Needed: 300,000 a year of the bearing at the closed end of a paint roller's sleeve. Measure depths from the sleeve's outer end face, inward.

- The sleeve is pushed onto a fixed steel rod, 8 mm thick. The rod's tip, with a 1.5 mm chamfer, comes from inside up to 2.5 mm off centre. It must end at 19.5 mm depth, within 0.5 mm, and go no further.
- PP hub that holds the bush: bore 13.2 mm at 16 mm depth, narrowing to 12.8 mm at 36 mm; then a lip of 11.3 mm bore on four spring fingers, to the hub's end at 38 mm. The bush enters from the inner end and must turn with the hub.
- Free room beyond the hub: 50 mm across, to 80 mm depth.
- Loads: 61 N radial, when 50 N presses on this end of the sleeve; about 60 N along the rod when it is pushed home.
- Paint must not pass through into the sleeve.

The bush has four jobs: bearing, stop, plug and guide. A blind bore with a funnel does them all in one acetal moulding, which runs on steel without grease.

The bore is 8.3 mm, so it turns on the rod with 0.3 mm of clearance. About 17 mm of full-width rod lies in it, and 61 N over 8 × 17 mm is only 0.45 MPa.

The closed floor keeps paint out and stops the rod. A 3 mm pip on it meets the tip at 19.2 mm depth, 0.3 mm past the nominal place. It rubs only near the centre, where drag has little leverage.

The funnel opens to 21 mm. With the chamfer, it would catch a tip 8 mm off centre, three times what is asked.

Outside, the journal follows the hub's taper about 0.1 mm tight, so the two turn together. The hub's 2 mm lip drops into a 2.3 mm groove. One core pin forms the whole inside.

The model, in OpenSCAD:

```openscad
// End bush. It plugs the hub at the sleeve's closed end and turns with it on the rod's tip, which its floor stops.

$fn = 96;

ROD_D = 8;  // the standard axle of 8 mm push-on sleeves
TIP_Y = 72;
SLEEVE_L = 180;
CAP_WALL = 1.5;
PRESS = 0.1;
HUB_L = 38;
LIP_L = 2;
LEAN = 0.2;  // draft over the height of a wall
BUSH_FROM = 17;
JOURNAL_D = 12.5;
BUSH_D = 11;
STOP_D = 15.5;
STOP_T = 1.5;
// of the end bush
FUNNEL_D = 24;
FUNNEL_TO = 50;
PIP_D = 3;
PIP_H = 0.4;
// of the bearings
PLAY = 0.3;
END_PLAY = 0.6;
LIP_Z = HUB_L - LIP_L;
HUB_D = JOURNAL_D + PLAY;
CAP_Y = SLEEVE_L / 2 + CAP_WALL;

// [r, z] along the bush's outside. Its nose enters the hub's fingers and its journal follows the hub's draft;
// the hub's lip drops in, with play, between journal and stop.
function bush_outside(journal_d, stop_play) =
    let (front = LIP_Z - END_PLAY / 2, back = HUB_L + stop_play)
    [
        [JOURNAL_D / 2, BUSH_FROM],
        [journal_d / 2 + LEAN, BUSH_FROM + 0.5],
        [journal_d / 2, front],
        [BUSH_D / 2, front],
        [BUSH_D / 2, back],
        [STOP_D / 2, back],
        [STOP_D / 2, back + STOP_T]
    ];

// [r, z] through the end bush: funnel, bearing, floor, the pip that the rod's tip meets.
function end_bore() =
    let (pip = CAP_Y - TIP_Y - END_PLAY / 2, bore_r = (ROD_D + PLAY) / 2)
    [
        [FUNNEL_D / 2 - STOP_T, FUNNEL_TO],
        [bore_r, HUB_L],
        [bore_r, pip - PIP_H],
        [PIP_D / 2 + PIP_H, pip - PIP_H],
        [PIP_D / 2, pip],
        [0, pip]
    ];

module end_bush() {
    rotate_extrude()
        polygon(concat(
            [[0, BUSH_FROM]],
            bush_outside(HUB_D + PRESS, 0),
            [[FUNNEL_D / 2, FUNNEL_TO]],
            end_bore()
        ));
}

end_bush();
```
